This closes a V0 relay socket and hangs it on a 35 x 1 mm rail. Datum: housing centre in x and y; z from the housing's front face toward the rail, its rail-side face at z 61 (mm).

Housing: opening x ±12.46, y -38.5 to 39.5 (open), seat z 55.5. Side windows 4 wide at y -30.5, -9.8, 31, outer edges z 59.1, 55.7, 59.1. Crests 1 thick, 1.6 high at x 0, ±6.35, to y -30.2. Bosses R2.7 at x ±11.7, y 1. Latch stops 3 wide, x ±6.9, from y 38.2, to z 57.4, on a wall 16.8 wide that ends at z 56.15.

Rail floor z 57.5, y -11.6 to 23.8.

Latch: body 14 wide; wings 16.8, to z 59; shoulders y 37; spring peg 1.4, x 0.4, rear y 37.5, preload 0.35; stop lugs 1.2 wide under the wings, x ±7.8, down to z 55.8; stroke 2.1.

Live strips, outer face z 50.7, need holding near clamps and blades (x ±2.2, ±6.6; y -5.7, -1.6, 4.7) and module pins (x ±6.6, y 22). The coil strips' ends (x ±6.6, y 11.7, z 44.3) need backing too, as do the spacers under the strips, whose ribs end at z 53.65 (x 0, ±6.35, ±11.7; y -21.2 to -13.3). Outer clamps (x ±3.175, ±9.525, y -34) need a wire stop behind and a cage stop at z 55.5; guards 3 wide rise 3.8 further at y -36.5. Coil cages (x ±9.525, y 34) stop at z 50.5. 200,000 a year.

The cover must insulate live strips from the rail and also carry the hooks, so it is moulded in glass-filled V0 nylon.

Two fixed hooks, each 5 mm wide, reach 2.2 mm over the rail's flange. Their slot opens from 1.15 to 1.4 mm so the socket can tilt on. Windows under the hooks let the core form them without slides.

Six barbs overlap the housing's wall by about 0.4 mm. The blocks at both ends are cored from the rail side, and pockets in the rail floor leave 1.2 mm of wall.

Posts reach down to 0.15 mm above the strips and hold them against the relay's push. Others stop the outer wires and the coil cages. Grooves 1.3 mm wide take the housing's crests and lengthen the surface path between clamps.

The latch runs in a track with lipped side grooves. A slot in its floor catches the spring's peg at y 37.15, which gives the 0.35 mm preload.

The part in CadQuery (millimetres):

```python
"""Cover."""

from math import radians, tan

import cadquery as cq

WIDTH, LENGTH, HEIGHT = 27, 79, 61
SIDE, END = WIDTH / 2, LENGTH / 2
WALL = 1.2
PLAY = 0.1
GAP = 0.15
DRAFT = 0.5  # on the deep moulded faces
SLOPE = tan(radians(DRAFT))
SIDES = (-1, 1)
COLUMNS = (-1.5, -0.5, 0.5, 1.5)
PITCH, SETBACK, RISE = 6.35, 8.4, 18.5
PARTITIONS = (-PITCH, 0, PITCH)
DECK_Z = 32
TIERS = {"NC": (-END + 2 * SETBACK, 0, 1), "NO": (-END + SETBACK, RISE, 1),
         "Common": (-END, 2 * RISE, 1), "Coil": (END, DECK_Z, -1)}
TERMINALS = [(tier, c) for tier in TIERS for c in COLUMNS if tier != "Coil" or abs(c) > 1]
SILL = 12.9
AXIS_IN = 5.5
POCKET, POCKET_UP = 4.85, 2.35  # the housing's pocket for a cage; sets the width of its opening
SHAFT_W = 3.6
BLADE_T, BLADE_PITCH, FIRST_ROW = 0.5, 4.4, -5.7
ROWS = {tier: FIRST_ROW + d for tier, d in zip(TIERS, (0, 4.1, 10.4, 16.75))}
MODULE_Y = 22
BLADES = [(c * BLADE_PITCH, ROWS[tier]) for tier, c in TERMINALS]
MODULE_PINS = [(x, MODULE_Y) for x, _ in BLADES[-2:]]
FLOOR_Z, ROOM_END = 43.8, 30.2  # room for the strips
CELL_WALL = 1
CREST_H = 1.6
SEAT_Z = 3 * RISE
INNER = 1.5 * PITCH + POCKET / 2 + (HEIGHT - POCKET_UP) * SLOPE
FRONT_WALL = 1
BOSS_X, BOSS_Y, BOSS_D = 11.7, 1, 5.4
SNAPS = [(-30.5, 59.1), (-9.8, 55.7), (31, 59.1)]
RAIL_Z, RAIL_FROM, RAIL_SEAT, RAIL_SLOT = 57.5, -11.6, 35.4, 1.15
RECESS_TO = RAIL_FROM + RAIL_SEAT
HOOK_X, HOOK_W, HOOK_REACH, HOOK_FLARE, TIP_H = 5.5, 5, 2.2, 0.25, 0.5  # fixed hooks
COVER_SIDE, COVER_FRONT = INNER - GAP, FRONT_WALL + GAP - END
BELLY_Z, BARB, BARB_W, BARB_H = 53.8, 0.55, 3.2, 1.25
TRAY_W, TRAY_FROM, TRAY_TO, TRAY_RIB, TRAY_STEP, TRAY_R = 22, -36.9, -13.4, 2.5, 0.7, 0.7
TRAY_FLOOR, GROOVE_W = 57.8, CELL_WALL + 2 * GAP
APRON_POCKET, HOOD_TO = (3.4, 1.6), -34.8  # the trays are shallow over the outer cages' aprons
PAN_FROM, PAN_TO, PAN_RIB, PAD, PAD_Y, BEVEL = -8, 20.2, 1.6, 5.3, 7.2, 0.6
SIDE_TRAY_X, SIDE_TRAY_W, SIDE_TRAY_FROM, SIDE_TRAY_STEP, SIDE_TRAY_TO = 10.45, 2.1, 25.4, 34, 37.4
LATCH_W = 14
WING_W = 16.8
WING_TOP = 59
SHOULDER_Y = 37
LEAF = 0.9
SPRING_Y = 30.9
LOOP_R = 1.55
BAR_W = 1.5
BAR_TO = SPRING_Y + 4 * LOOP_R + LEAF / 2
ANCHOR_D = 1.4
PRELOAD = 0.35
ANCHOR_X = -0.4  # the edge on which the peg rocks lies on the centre line
STOP_Y = 38.2
STOP_W = 3
STRIP_T = 0.8
STRIP_W = 2.8
DROP = (BLADE_T + STRIP_T) / 2
RUN_Z = {"NC": 39.6, "NO": FLOOR_Z + WALL, "Common": 2 * RISE + SILL, "Coil": 2 * RISE + SILL}
POST = (1.5, WALL)
PAD_BEFORE = 2.9
LEG = (4, 1.5)
COIL_POST_X = 9.6
JAW_TOP = 12.3
CAGE = 4.8
CAGE_TRAVEL = 3.8
APRON_Y = -2.5


def above(z):
    return cq.Workplane("XY", origin=(0, 0, z))


def below(z):
    """Workplane that extrudes toward -z and keeps y."""
    return cq.Workplane(cq.Plane((0, 0, z), (-1, 0, 0), (0, 0, -1)))


def spans(workplane, width, y0, y1, xs=(0,)):
    """Rectangles from y0 to y1 on the workplane, one at each x."""
    return workplane.pushPoints([(x, (y0 + y1) / 2) for x in xs]).rect(width, abs(y1 - y0))


def pair(x):
    return -x, x


def screw_axis(tier, column):
    """Where a terminal's screw axis meets the screw face."""
    end, top, way = TIERS[tier]
    return cq.Vector(column * PITCH, end + way * AXIS_IN, top)


def posts(places, size, root, tip):
    """Drafted posts that reach down from z = root to z = tip."""
    return below(root).pushPoints(places).rect(*size).extrude(root - tip, taper=DRAFT)


def cover_windows():
    """Openings under the rail hooks, grooves for the latch's wings, and pockets for the outer cages' aprons."""
    openings = spans(
        above(BELLY_Z), HOOK_W + 4 * PLAY, RAIL_FROM - PLAY, RAIL_FROM + HOOK_REACH + 2 * PLAY, pair(HOOK_X)
    ).extrude(RAIL_Z + RAIL_SLOT + HOOK_FLARE - BELLY_Z, taper=DRAFT)
    grooves = spans(
        above(SEAT_Z), (WING_W - LATCH_W) / 2 + 3 * PLAY, RECESS_TO - PLAY, END + PLAY, pair((WING_W + LATCH_W) / 4)
    ).extrude(WING_TOP + GAP - SEAT_Z, taper=DRAFT)
    pockets = (
        above(SEAT_Z)
        .pushPoints([(c * PITCH, AXIS_IN + APRON_Y - END) for c in COLUMNS])
        .rect(*APRON_POCKET)
        .extrude(CAGE_TRAVEL + GAP, taper=DRAFT)
    )
    return openings.union(grooves).union(pockets)


# two blocks and the rail floor between them
cover = spans(above(SEAT_Z), 2 * COVER_SIDE, COVER_FRONT, END).extrude(HEIGHT - SEAT_Z, taper=DRAFT)
cover = cover.union(spans(below(SEAT_Z), 2 * COVER_SIDE, TRAY_TO, MODULE_Y + WALL).extrude(SEAT_Z - BELLY_Z))
rib_y = screw_axis("NC", 0).y
cover = cover.union(  # rib that backs the spacers
    spans(below(SEAT_Z), 2 * COVER_SIDE, rib_y - WALL / 2, rib_y + WALL / 2).extrude(SEAT_Z - BELLY_Z)
)
lean = (HEIGHT - RAIL_Z) * SLOPE
cover = cover.cut(
    cq.Workplane("YZ")
    .polyline([(RAIL_FROM, RAIL_Z), (RECESS_TO, RAIL_Z), (RECESS_TO + lean, HEIGHT - BEVEL),
               (RECESS_TO + BEVEL, HEIGHT), (RAIL_FROM - lean, HEIGHT)])
    .close()
    .extrude(SIDE, both=True)
)

# four long pockets at the contact end, and one each side of the latch
tray_y = (TRAY_FROM + TRAY_TO) / 2
trays = (
    cq.Sketch()
    .push([(0, tray_y)])
    .rect(TRAY_W, TRAY_TO - TRAY_FROM)
    .push([(x, (SIDE_TRAY_FROM + SIDE_TRAY_TO) / 2) for x in pair(SIDE_TRAY_X)])
    .rect(SIDE_TRAY_W, SIDE_TRAY_TO - SIDE_TRAY_FROM)
    .reset()
    .vertices()
    .fillet(TRAY_R)
    .reset()
)
cover = cover.cut(below(HEIGHT).placeSketch(trays).extrude(TRAY_STEP))
plan = (
    trays
    .push([(x, tray_y) for x in PARTITIONS])
    .rect(TRAY_RIB, TRAY_TO - TRAY_FROM, mode="s")
    .push([(0, (HOOD_TO + SIDE_TRAY_STEP) / 2)])
    .rect(WIDTH, SIDE_TRAY_STEP - HOOD_TO, mode="i")
    .reset()
)
cover = cover.cut(
    below(HEIGHT - TRAY_STEP).placeSketch(plan).extrude(HEIGHT - TRAY_STEP - TRAY_FLOOR, taper=DRAFT)
)

# grooves for the housing's crests
cover = cover.cut(spans(above(SEAT_Z), GROOVE_W, -END, 2 * GAP - ROOM_END, PARTITIONS).extrude(CREST_H + GAP))

# pockets in the rail floor, and room for the housing's bosses
bosses = [(s * (BOSS_X + BOSS_D / 2), BOSS_Y) for s in SIDES]
pan_depth = RAIL_Z - BELLY_Z - WALL
pan = (
    spans(below(RAIL_Z), TRAY_W, PAN_FROM, PAN_TO).extrude(pan_depth)
    .cut(spans(below(RAIL_Z), PAN_RIB, PAN_FROM, PAN_TO).extrude(pan_depth))
    .cut(spans(below(RAIL_Z), PAD, PAD_Y - PAD / 2, PAD_Y + PAD / 2).extrude(pan_depth))
    .cut(below(RAIL_Z).pushPoints(bosses).slot2D(2 * BOSS_D + 2 * WALL, BOSS_D + 2 * WALL).extrude(pan_depth))
)
cover = cover.cut(pan)
cover = cover.cut(
    above(BELLY_Z)
    .pushPoints(bosses)
    .slot2D(2 * BOSS_D + 4 * PLAY, BOSS_D + 4 * PLAY)
    .extrude(HEIGHT - BELLY_Z, taper=DRAFT)
)

# track of the latch
cover = cover.cut(spans(below(HEIGHT), LATCH_W + 3 * PLAY, PAN_TO, END).extrude(HEIGHT - RAIL_Z, taper=DRAFT))
cover = cover.cut(
    spans(below(HEIGHT), WING_W + 4 * PLAY, SHOULDER_Y - lean, END + WALL).extrude(HEIGHT - RAIL_Z, taper=DRAFT)
)
cover = cover.cut(cover_windows())

# a slot in its floor catches the peg of the latch's spring
cover = cover.cut(spans(above(BELLY_Z), WING_W, RECESS_TO, END).extrude(RAIL_Z - WALL - BELLY_Z))
cover = cover.cut(
    spans(above(BELLY_Z), PAD - 2 * WALL, PAD_Y - PAD / 2 + WALL, PAD_Y + PAD / 2 - WALL)
    .extrude(RAIL_Z - WALL - BELLY_Z)
)
catch = BAR_TO - (BAR_W - ANCHOR_D) / 2 - PRELOAD
cover = cover.cut(
    spans(below(RAIL_Z), ANCHOR_D + 6 * PLAY, catch - ANCHOR_D - 4 * PLAY, catch, [ANCHOR_X]).extrude(WALL)
)
cover = cover.cut(
    spans(below(RAIL_Z), STOP_W + 2 * GAP, STOP_Y - 2 * PLAY, END, pair((WING_W - STOP_W) / 2 - PLAY)).extrude(WALL)
)

# fixed rail hooks
root, tip, z = RAIL_FROM - 2 * PLAY, RAIL_FROM + HOOK_REACH, RAIL_Z + RAIL_SLOT
for x in pair(HOOK_X):
    cover = cover.union(
        cq.Workplane("YZ", origin=(x, 0, 0))
        .polyline([(root, z), (RAIL_FROM, z), (tip, z + HOOK_FLARE), (tip, z + HOOK_FLARE + 2 * TIP_H),
                   (root, HEIGHT - 2 * PLAY)])
        .close()
        .extrude(HOOK_W / 2, both=True)
    )

# six barbs
for y, top in SNAPS:
    x, foot = COVER_SIDE, SEAT_Z if top > RAIL_Z else BELLY_Z
    barb = (
        cq.Workplane("XZ", origin=(0, y, 0))
        .polyline([(x - BARB, foot), (x, foot), (x + PLAY, top - BARB_H), (x + BARB, top - TIP_H),
                   (x + BARB, top - GAP), (x - BARB, top - GAP)])
        .close()
        .extrude(BARB_W / 2, both=True)
    )
    cover = cover.union(barb).union(barb.mirror("YZ"))

# pads on the top layer of strips, wire stops, and stops for the coil cages
tip = RUN_Z["Common"] + STRIP_T + GAP
pads = [(x, y - PAD_BEFORE) for x, y in BLADES if y < ROWS["Coil"]] + [(x, y + WALL / 2) for x, y in MODULE_PINS]
cover = cover.union(posts(pads, POST, BELLY_Z, tip))
pads = [(c * PITCH, screw_axis("NO", c).y) for c in COLUMNS] + [(x, ROOM_END - WALL) for x in pair(COIL_POST_X)]
cover = cover.union(posts(pads, POST, SEAT_Z, tip))
stop_y = AXIS_IN - END + (CAGE + WALL) / 2 + 2 * GAP
cover = cover.union(posts([(c * PITCH, stop_y) for c in COLUMNS], (SHAFT_W - 4 * GAP, WALL), SEAT_Z, tip))
cover = cover.union(
    posts([(x, END - AXIS_IN) for x in pair(COIL_POST_X)], (LEG[1], STRIP_W), SEAT_Z, DECK_Z + RISE)
)
cover = cover.union(
    posts([(x, y + DROP) for x, y in BLADES[-2:]], (STRIP_W, LEG[1]), BELLY_Z, DECK_Z + JAW_TOP + GAP)
)

result = cover
```
